Core of the sweeping roller in a robot vacuum: it carries rubber blades and turns at 1,200 rpm. 100,000 a year.

Datum: the roller's axis and the middle of its length.

- Drive end: a gear with a square socket, 6.2 mm across and 5.3 mm deep, which opens 83.65 mm from the middle.
- Idle end: a ball bearing of 16 mm outside and 5 mm width, pressed in, its outer face 83 mm from the middle on the other side.
- A sleeve of thermoplastic rubber (TPE), 160 mm long and 23 mm outside, is moulded over the core and must not slip.
- Torque: 0.06 N m, and 0.25 N m when hair or a cord jams it.
- The owner pulls the roller out to clean it, so the drive end must slip out of its socket.

The bearing wants a 16 mm bore at one end and the gear a small square at the other. A hollow taper joins them and suits the mould too: a single core, about 164 mm long, has to pull out, and at 0.6 degrees the outside falls from 20.4 to 16.9 mm. The wall stays at 2.4 mm, and 2.2 mm round the bearing, so the tube cools evenly and straight.

ABS is stiff enough and bears the heat when the soft blades are moulded over it. The outside is smooth and round, so the bond alone keeps the sleeve from slipping: the TPE must be a grade made to bond to ABS. At a jam the bond sees about 2 × 250 / (π × 18.7² × 160) = 0.003 MPa in shear, which is very little.

The square is 6 mm across and 4.8 mm long, with a 2.6 mm hole in its root against sink marks. At a jam it sees about 250 / (0.208 × 6³) = 5.6 MPa in torsion. It has 0.2 mm of play in the socket and slides out along the axis.

The bearing's seat is 5 mm deep and tapers from 16.04 mm to about 15.94 mm, so the bearing starts easily and ends tight.

The model, in FreeCAD:

```python
"""Roller core."""

import math
import FreeCAD as App
import Part
from FreeCAD import Vector

DRAFT = 0.6
SLOPE = math.tan(math.radians(DRAFT))
ROLLER_L = 166


def rounded_square(size, radius, z):
    c = size / 2 - radius
    centres = [Vector(c, c, z), Vector(-c, c, z), Vector(-c, -c, z), Vector(c, -c, z)]
    arcs = [Part.makeCircle(radius, centre, Vector(0, 0, 1), 90 * k, 90 * k + 90) for k, centre in enumerate(centres)]
    edges = []
    for arc, following in zip(arcs, arcs[1:] + arcs[:1]):
        edges.append(arc)
        edges.append(Part.makeLine(arc.valueAt(arc.LastParameter), following.valueAt(following.FirstParameter)))
    return Part.Wire(edges)


def prism(size, radius, start, end):
    """Feature: square pad, full size at start, narrowing by the draft."""
    inset = (end - start) * SLOPE
    return Part.makeLoft([rounded_square(size, radius, start), rounded_square(size - 2 * inset, radius - inset, end)], True, True)


def rounds(diameter, start, end):
    """Feature: round pad or pocket, full size at start, narrowing by the draft."""
    length = end - start
    return Part.makeCone(diameter / 2, diameter / 2 - length * SLOPE, length, Vector(0, 0, start))


def roller_spine():
    """The core's outside; z runs from the idle end to the drive end."""
    return rounds(20.4, -ROLLER_L / 2, ROLLER_L / 2)


half = ROLLER_L / 2
core = roller_spine()
core = core.fuse(prism(6, 0.5, half, half + 4.8)).removeSplitter()
core = core.cut(rounds(15.6, -half, half - 2.2))
core = core.cut(rounds(16.04, -half, 5 - half))
core = core.cut(rounds(2.6, half - 2.2, half + 3))

result = core.removeSplitter()
Part.show(result)
```
